A robot vacuum's corner brush needs a small gearbox, and this is its lower body. Datum: floor under the brush shaft, x right, y forward, z up.

- Output shaft 7.1 diameter, leaving downward. The brush's hub, radius 13, begins at z 12.8.
- Two gear pins, 2 x 14, at (-13, 0) and (-26, 0), lower ends at z 16.2. Gears have 10.4 mm tip radius and run between z 17.9 and 27.4.
- The motor stands on a lid at z 28, axis (-19.5, 11.3).
- The robot's floor is a plate from z 19.5 to 22, opened to suit; fixing points on its underside at (-38.5, -9.5) and (16, -11).
- Under that plate 7 mm are free, but only 4 at the second fixing point; round the shaft there is a 32 mm opening to the outside.

The brush turns at 200 rpm with 0.04 N·m, 0.15 when caught. Hair winds up here. Quantity: 200,000 a year.

The load is small: a brush caught at an arm's end pushes its shaft sideways with 0.15 / 0.045 = 3.3 N, and the gear on that shaft, of 10 mm pitch radius, with 0.15 / 0.010 / cos 20° = 16 N. Even their sum, 19 N, puts only 19 / (7.1 x 4.5) = 0.6 N/mm² on the bearing. A plain bearing in the moulding will do, and PC-ABS is stiff enough for the gear centres.

The tub is drawn taut round the gears with 1.5 mm walls. It passes up through the robot's floor and stands from z 16.3 to 28.

The shaft's bore is 7.25 mm at its mouth. An 11 mm boss carries it down to z 13.3, which gives 4.5 mm of bearing and ends 0.5 mm above the brush's hub, so hair finds only a narrow gap.

The gear pins stand loose in blind holes that stop at z 16.2, with bosses under the floor. They need no pressing, since the lid keeps them in. A raised boss lifts the gear on the far pin to its level.

Two ears under the robot's floor take 2.2 mm screws from below. Two lobes beside the gears take the lid's.

The part in build123d (millimetres):

```python
"""Side case."""

import math
from build123d import *

DRAFT = 0.6
BIG, SMALL = 2.9, 2.2  # thread-forming screws
PILOT = {BIG: 2.3, SMALL: 1.75}
CLEAR = {BIG: 3.2, SMALL: 2.4}
FLOOR_Z = 19.5
PIN_HOLE = 2.06
SIDE_STAGE, SIDE_Z, SIDE_LID_Z = (0.5, 12, 40), 16.3, 28  # three like stages, 37 to 1
SIDE_LOBES = [(-35, 11), (-6, 16)]
SIDE_EARS = [(-38.5, -9.5), (16, -11)]


def sin(a):
    return math.sin(math.radians(a))


def cos(a):
    return math.cos(math.radians(a))


def tan(a):
    return math.tan(math.radians(a))


def polar(r, a, x=0, y=0):
    return x + r * cos(a), y + r * sin(a)


def centres(stage):
    return stage[0] * (stage[1] + stage[2]) / 2


SIDE_PINS = [(-2 * centres(SIDE_STAGE), 0), (-centres(SIDE_STAGE), 0)]
SIDE_PINION = polar(centres(SIDE_STAGE), 60, *SIDE_PINS[0])


def upward(face):
    return face if face.normal_at().Z > 0 else -face


def disc(x, y, d):
    return Face(Wire.make_circle(d / 2, Plane((x, y, 0))))


def contour(start, *steps):
    """A closed outline: a step is a point, or a pair of points for an arc through the first to the second."""
    edges, at = [], start
    for step in (*steps, start):
        if isinstance(step[0], tuple):
            edges.append(Edge.make_three_point_arc(at, *step))
            at = step[1]
        elif math.dist(at, step) > 1e-6:
            edges.append(Edge.make_line(at, step))
            at = step
    return upward(Face(Wire(edges)))


def hull(*circles):
    """The outline drawn taut round circles (x, y, r), given counter-clockwise."""
    ways = [math.degrees(math.atan2(b[1] - a[1], b[0] - a[0]) - math.acos((a[2] - b[2]) / math.dist(a[:2], b[:2])))
            for a, b in zip(circles, (*circles[1:], circles[0]))]
    steps = []
    for (x, y, r), into, out in zip(circles, (ways[-1], *ways), ways):
        steps += [polar(r, into, x, y), (polar(r, into + (out - into) % 360 / 2, x, y), polar(r, out, x, y))]
    return contour(*steps)


def merged(first, *others):
    return upward(first.fuse(*others).clean().faces()[0])


def prism(sketch, z0, z1, draft=None, on=Plane.XY):
    """The sketch lies at z0 and narrows toward z1 by the draft; walls to 3 mm go without."""
    deep = abs(z1 - z0)
    draft = (DRAFT if deep > 3.001 else 0) if draft is None else draft
    solid = Solid.extrude_taper(sketch, (0, 0, deep), draft) if draft else Solid.extrude(sketch, (0, 0, deep))
    return (solid if z1 > z0 else solid.mirror(Plane.XY)).moved(Location(on) * Pos(0, 0, z0))


def each(sketches):
    return sketches if isinstance(sketches, list) else [sketches]


def twins(solids, pair):
    return solids + [s.mirror(Plane.YZ) for s in solids] if pair else solids


def pad(sketches, z0, z1, draft=None, on=Plane.XY, pair=False):
    """Extrudes from its root at z0; pair repeats it on the left."""
    add(twins([prism(s, z0, z1, draft, on) for s in each(sketches)], pair))


def pocket(sketches, z0, z1, draft=None, on=Plane.XY, pair=False):
    """Cuts from its mouth at z0."""
    remove(twins([prism(s, z0, z1, draft, on) for s in each(sketches)], pair))


def remove(solids):
    add(solids, mode=Mode.SUBTRACT)


def holes(points, d, z0, z1, draft=0):
    pocket([disc(x, y, d) for x, y in points], z0, z1, draft)


def pilots(points, screw, z0, z1, draft=0):
    holes(points, PILOT[screw], z0, z1, draft)


def side_outline(grow=0, lobes=True):
    """The side brush drive, about its output shaft."""
    body = hull((0, 0, 15 + grow), (*SIDE_PINION, 13.5 + grow), (*SIDE_PINS[0], 13 + grow))
    return merged(body, *[disc(*at, 6.4 + 2 * grow) for at in SIDE_LOBES]) if lobes else body


def pin_seat(at, mouth, floor):
    holes([at], PIN_HOLE + 2 * abs(mouth - floor) * tan(DRAFT), mouth, floor, DRAFT)


floor = SIDE_Z + 1.5
with BuildPart() as p:
    pad(side_outline(), FLOOR_Z, SIDE_LID_Z)
    pad(side_outline(), FLOOR_Z, SIDE_Z)
    pad([hull((*at, 3), (*near, 4)) for at, near in zip(SIDE_EARS, (SIDE_PINS[0], (0, 0)))], FLOOR_Z, FLOOR_Z - 2)
    remove(prism(side_outline(-1.5, False), SIDE_LID_Z, floor).cut(*[prism(disc(*at, 5.2), floor, SIDE_LID_Z) for at in SIDE_LOBES]))
    pad(disc(0, 0, 11), SIDE_Z, SIDE_Z - 3)
    pocket(disc(0, 0, 7.25), floor, SIDE_Z - 3)
    pad(disc(*SIDE_PINS[0], 4.4), floor, floor + 3.2)
    pad([disc(*at, 4.4) for at in SIDE_PINS], SIDE_Z, SIDE_Z - 1.3)
    for at, mouth in zip(SIDE_PINS, (floor + 3.2, floor)):
        pin_seat(at, mouth, SIDE_Z - 0.1)
    holes(SIDE_EARS, CLEAR[SMALL], FLOOR_Z, FLOOR_Z - 2)
    pilots(SIDE_LOBES, SMALL, SIDE_LID_Z, SIDE_LID_Z - 6.5, DRAFT)

result = p.part
```
